- Sits at the front end of a spindle's drawbar: pulls the gripper, and pushes the tool holder out of its taper. Lengths run rearward from the face that strikes the holder.
- Gripper: four petals with a 13.6 mm inside, whose feet close to 10.1 mm between 19.2 and 29.2 mm and must be pulled rearward. They rock on these feet.
- Spindle bore: 21 mm, ground. The front of the drawbar is to be guided here.
- Drawbar: M10 × 1 stub, 12 mm long, with a shoulder that seats at 61.2 mm. A fixed sleeve begins at 61.7 mm.
- Loads: 3.2 kN pull; up to 4.1 kN push on a stuck holder at 6 bar.
- Cleaning air from the drawbar's 3 mm bore must reach the taper.
- Turns at up to 24,000 rpm, slides 8 mm.
- 1,500 a year.

One turned piece of 42CrMo4 does the pulling, striking and guiding. Head, neck and guide are hardened, since the holder strikes the first, the petals rock on the second and the third slides; the guide is then ground.

The head is 13.5 mm across and 19.2 mm long, a running fit inside the petals. Behind it the neck drops to 10 mm, so the feet hook onto a shoulder. With the 6 mm air bore the neck keeps 50 mm² of steel. The pull gives 64 MPa there and a stuck holder 82 MPa.

A collar of 20.97 mm, 12 mm long, runs in the spindle's bore with 0.03 mm of play and holds the drawbar's front end on the axis. It starts 0.5 mm behind the petals. The rear body is 19 mm, free of the bore, and tapped M10 × 1 for the stub. Two flats 17 mm apart let a spanner hold it while the drawbar is tightened.

The model, in CadQuery:

```python
"""Ejector. The petals' feet hook behind its head, whose face knocks the holder out; its collar guides the drawbar."""

from math import radians, tan
import cadquery as cq

LOCK_D = 21
HOLDER_L = 47.8
STUD_SHOULDER = 19
STUD_END = 24
OVERTRAVEL, DRAW_STROKE, KNOCK_OUT = 2, 8, 0.5  # the stroke counts from the empty spindle, OVERTRAVEL behind clamped
SLIDE_PLAY, CENTRE_PLAY = 0.1, 0.03
PETAL_L = 48
PETAL_BORE = 13.6
HOOK_Z = 8.3
FOOT_Z = 38
FOOT_BORE = 10.1
PETAL_AT = HOLDER_L + STUD_SHOULDER + OVERTRAVEL - HOOK_Z
SLEEVE_AT = 141
STUB_L = 12
EJECTOR_AT, EJECTOR_BORE, EJECTOR_GUIDE = HOLDER_L + STUD_END + DRAW_STROKE - KNOCK_OUT, 6, 12
EJECTOR_L, EJECTOR_HEAD, EJECTOR_COLLAR = (z - EJECTOR_AT for z in (SLEEVE_AT - 0.5, PETAL_AT + FOOT_Z, PETAL_AT + PETAL_L + 0.5))
NECK_D = 19
SPANNER = 17
SPANNER_L = 6
EJECTOR_IN_D, EJECTOR_IN_PITCH, EJECTOR_IN_START = 10, 1, EJECTOR_L - STUB_L - 2
POINT = tan(radians(31)) / 2  # length of a drill's point for each mm of its diameter


def rod(d, z0, z1):
    return cq.Workplane("XY", origin=(0, 0, z0)).circle(d / 2).extrude(z1 - z0)


head = rod(PETAL_BORE - SLIDE_PLAY, 0, EJECTOR_HEAD).faces("<Z").chamfer(0.5)
foot = rod(FOOT_BORE - SLIDE_PLAY, 0, EJECTOR_COLLAR)
collar = rod(LOCK_D - CENTRE_PLAY, EJECTOR_COLLAR, EJECTOR_COLLAR + EJECTOR_GUIDE).faces("<Z").chamfer(0.5)
neck = rod(NECK_D, EJECTOR_COLLAR, EJECTOR_L).faces(">Z").chamfer(0.5)

core = EJECTOR_IN_D - EJECTOR_IN_PITCH
core_end = EJECTOR_IN_START - 3 * EJECTOR_IN_PITCH
drawbar = (
    cq.Workplane("XZ")
    .polyline([
        (0, EJECTOR_L),
        (EJECTOR_IN_D / 2, EJECTOR_L),
        (EJECTOR_IN_D / 2, EJECTOR_IN_START),
        (core / 2, EJECTOR_IN_START),
        (core / 2, core_end),
        (0, core_end - core * POINT),
    ])
    .close()
    .revolve(360, (0, 0, 0), (0, 1, 0))
)

flats = (
    cq.Workplane("XY", origin=(0, 0, EJECTOR_L - SPANNER_L))
    .pushPoints([(0, SPANNER), (0, -SPANNER)])
    .rect(2 * SPANNER, SPANNER)
    .extrude(SPANNER_L)
)

ejector = (
    head.union(foot)
    .union(collar)
    .union(neck)
    .cut(drawbar)
    .cut(rod(EJECTOR_BORE, 0, EJECTOR_L))
    .cut(flats)
)

result = ejector
```
